A circuit breaker's terminal has to clamp a bare stranded wire onto a copper strap. This part surrounds both and takes the clamping force. Datum: the screw's axis, and z = 0 on the strap's top face.
- Strap: 12 × 3 mm, running along the wire, with a tapped M3 hole on the axis. An M3 screw from below locates the part.
- Wire: 14 AWG to 1/0, 1.8 to 9.5 mm across its strands, lying on the strap. No strand may escape the screw.
- Binding screw: M12 × 20 set screw from above, turned with a 6 mm key.
- Case pocket: 17.8 mm wide, 15.4 mm long, z −6 to 23.5. The case's seam is at the pocket's top edge, and live metal should keep away from it.
- 20 A at 40 °C ambient; copper or aluminium wire.
- Six per breaker, 600,000 a year.

At 600,000 a year I want one constant section. The lug is an aluminium box extrusion, sawn to 15 mm, drilled, tapped and tinned.

The clamping force runs round a closed ring, so the case carries none of it. The floor is 3 mm thick under the strap, and the roof gives the M12 thread 12 mm of length.

The wire way is 10 mm high above the strap, enough for 1/0. It is only 9.8 mm wide, narrower than the screw. The thread therefore cuts down into both side walls as far as the strap, and just above its chamfered point the screw spans the whole way. A thin strand can't slip up past it. At the thread the side walls are still 2.8 mm thick.

A slot 12.4 mm wide keys the lug on the strap against the tightening torque, and a 3.4 mm hole in the floor passes the M3 screw. The upper corners are rounded to 4.5 mm, which moves live metal away from the seam.

The part in FreeCAD (millimetres):

```python
"""Lug. The wire way is narrower than the screw, whose thread runs down its sides: no strand gets past the point.

The strap's top face, z = 0 in the brief, lies at z = PAD_Z here."""

import FreeCAD as App
import Part
from FreeCAD import Vector

PLAY = 0.2
PAD_Z = 19.5
STRAP_W = 12
STRAP_T = 3
LUG_L = 15
LUG_W = 17.6
LUG_Z = (13.5, 41.5)
LUG_BORE = 9.8
LUG_ROOF = 29.5
LUG_R = 4.5  # round shoulders keep the lug away from the case's seam
BIND_D = 12
BIND_DRILL = (10.2, 18)
STRAP_CLEAR = 3.4
SEAT_Z = PAD_Z - STRAP_T


def block(width, zs):
    """A box as long as the lug, centred on the Z axis."""
    return Part.makeBox(width, LUG_L, zs[1] - zs[0], Vector(-width / 2, -LUG_L / 2, zs[0]))


def round_edges(shape, z, radius):
    """Round the two lengthwise edges at height z."""
    edges = [e for e in shape.Edges
             if abs(e.CenterOfMass.z - z) < 1e-5 and abs(e.CenterOfMass.y) < 1e-5]
    return shape.makeFillet(radius, edges)


slot, ledge, (d, z) = STRAP_W / 2 + PLAY, PAD_Z + PLAY, BIND_DRILL

lug = block(LUG_W, LUG_Z)
lug = round_edges(lug, LUG_Z[0], 1)
lug = round_edges(lug, LUG_Z[1], LUG_R)

strap_way = block(2 * slot, (SEAT_Z, ledge))
strap_way = round_edges(strap_way, SEAT_Z, 0.2)
strap_way = round_edges(strap_way, ledge, 0.2)

# starts inside the strap's slot
wire_way = round_edges(block(LUG_BORE, (PAD_Z, LUG_ROOF)), LUG_ROOF, 1)

drill_point = Part.makeCone(0, d / 2, 0.3 * d, Vector(0, 0, z - 0.3 * d))
screw_hole = Part.makeCylinder(BIND_D / 2, LUG_Z[1] - PAD_Z, Vector(0, 0, PAD_Z))
strap_hole = Part.makeCylinder(STRAP_CLEAR / 2, PAD_Z - LUG_Z[0], Vector(0, 0, LUG_Z[0]))

for tool in (strap_way, wire_way, drill_point, screw_hole, strap_hole):
    lug = lug.cut(tool)

result = lug.removeSplitter()
Part.show(result)
```
